- Closes the feedback room at the rear of a servo motor against dust and water jets (IP65), and must be earthed through its seat.
- Datum: the rear face of the end shield, on the motor's axis.
- That face is bare metal: a 98 mm circle with four screw ears of 3.7 mm radius. Between the upper two it is filled out to a flat edge at y = 47.7, past which the top of the circle still stands by 1.3 mm. The ears' M3 threads are at (±28.5, ±44).
- The shield has a centring bore of 91 mm diameter, 4 mm deep. Inward of each screw a cored flute, 7.2 mm across and centred 45.7 mm from the axis, opens into bore and face, and reaches out to 49.3 mm.
- A flat gasket of 50 Shore A rubber, 2 mm thick, lies on the face outside the bore and inside the screws. It needs 20% squeeze, the same all round.
- A battery inside reaches to 1.5 mm below the face.
- It is opened for service every few years. No load but the gasket's push and handling.
- 8,000 a year.

Even squeeze and a sure earth path come from the same feature: four pads, 1.6 mm high, at the screw ears. The screws draw them down metal to metal, so the 2 mm gasket always ends at 1.6 mm, however hard the screws are turned. The seal is narrowest beside each screw: 1.3 mm, between the shield's flute and the screw hole. The pads' faces stay free of paint and carry the earth.

A380 die casting gives plate, pads, lip and holes in one shot with no machining. The side walls of the pads have 2° of draft, as straight ones would drag in the die; over 1.6 mm this takes only 0.06 mm a side off the pads' faces. The plate is 2.5 mm thick and follows the shield's outline, with 3° of draft and a 1 mm round on its outer edge.

A lip of 90.8 mm diameter reaches 2.4 mm into the 91 mm bore. It centres the cover, keeps the gasket from creeping inward and stiffens the thin plate between the screws. The screw holes taper from 3.75 to 3.3 mm, so their cores pull out and an M3 still passes.

The part in build123d (millimetres):

```python
"""Rear cover. Its screws draw four bare pads down on the shield: these set the gasket's squeeze and earth the cover.

z = 0 is the underside of the plate, 1.6 behind the shield's rear face; Z points rearward, out of the motor.
"""

import functools
import math
from build123d import *

LEAD_IN = 0.5
CLEARANCE_HOLE = {3: 3.4, 4: 4.5, 5: 5.5}
BARREL_D = 98
EAR_X, EAR_Y, EAR_R = 28.5, 44, 3.7
EARS = [(sx * EAR_X, sy * EAR_Y) for sx in (1, -1) for sy in (1, -1)]
PILOT_D = 91
COVER_T = 2.5
GASKET_GAP = 1.6
PAD_INSET = 0.3


def outline(corners, plane=Plane.XY):
    """A polygon; a corner with a third number is rounded by that radius."""
    area = sum(a[0] * b[1] - b[0] * a[1] for a, b in zip(corners, corners[1:] + corners[:1]))
    with BuildSketch() as shape:
        Polygon(*[c[:2] for c in corners[:: 1 if area > 0 else -1]], align=None)
        for radius in sorted({c[2] for c in corners if len(c) > 2}):
            fillet([v for v in shape.vertices() if any(c[2:] == (radius,) and math.dist(c[:2], (v.X, v.Y)) < 1e-6 for c in corners)], radius)
    return plane * shape.sketch


def half_section(corners):
    """The (radius, z) section of a round piece."""
    return outline(corners, Plane.XZ)


def drafted(sketch, amount, angle):
    """An extrusion whose walls lean inward by the angle, away from the sketch."""
    face = sketch.faces()[0]
    way = face.normal_at() * math.copysign(1, amount)
    prism = Solid.extrude(face, way * abs(amount))
    return prism.draft([f for f in prism.faces() if abs(f.normal_at().dot(way)) < 0.01], Plane(face.center(), z_dir=way), angle)


def disc(diameter, plane, at=(0, 0)):
    with BuildSketch(plane) as shape:
        with Locations(at):
            Circle(diameter / 2)
    return shape.sketch


def level(z):
    return Plane.XY.offset(z)


@functools.cache
def barrel_outline():
    """The round rear of the shield, with four screw ribs and a flat between the upper two."""
    with BuildSketch() as shape:
        Circle(BARREL_D / 2)
        for x in (-EAR_X, EAR_X):
            SlotCenterToCenter(2 * math.hypot(x, EAR_Y), 2 * EAR_R, rotation=math.degrees(math.atan2(EAR_Y, x)))
        Polygon((0, 0), (EAR_X, EAR_Y), (EAR_X, EAR_Y + EAR_R), (-EAR_X, EAR_Y + EAR_R), (-EAR_X, EAR_Y), align=None)
        fillet([v for v in shape.vertices() if abs(math.hypot(v.X, v.Y) - BARREL_D / 2) < 1e-4 and abs(v.Y) > 1], 2.5)
    return shape.sketch


def outboard(screws, way, inset):
    """The corners beyond lines that pass inset short of the screws; way points out of the first quadrant."""
    with BuildSketch() as shape:
        for x, y in screws:
            angle = math.degrees(math.atan2(math.copysign(way[1], y), math.copysign(way[0], x)))
            with Locations(Pos(x, y) * Rot(0, 0, angle) * Pos(-inset, 0)):
                Rectangle(8, 20, align=(Align.MIN, Align.CENTER))
    return shape.sketch


lip, deep = PILOT_D / 2 - 0.1, GASKET_GAP + 2.4
with BuildPart() as cover:
    add(drafted(barrel_outline(), COVER_T, 3))
    fillet(cover.edges().group_by(Axis.Z)[-1], 1)
    revolve(half_section([(lip, 0), (lip - 0.1, LEAD_IN - deep), (lip - 0.1 - LEAD_IN, -deep), (lip - 2, -deep), (lip - 2.4, 0)]), Axis.Z)  # pilot
    fillet(cover.edges().filter_by(GeomType.CIRCLE).filter_by(lambda edge: abs(edge.radius - (lip - 2.4)) < 1e-6), 1)
    pads = barrel_outline() & outboard(EARS, EARS[0], PAD_INSET)
    add([drafted(pad, -GASKET_GAP * pad.normal_at().Z, 2) for pad in pads.faces()])  # downward, whichever way a face looks
    for at in EARS:
        extrude(disc(CLEARANCE_HOLE[3] + 0.35, level(-GASKET_GAP), at), GASKET_GAP + COVER_T, taper=3, mode=Mode.SUBTRACT)

result = cover.part
```
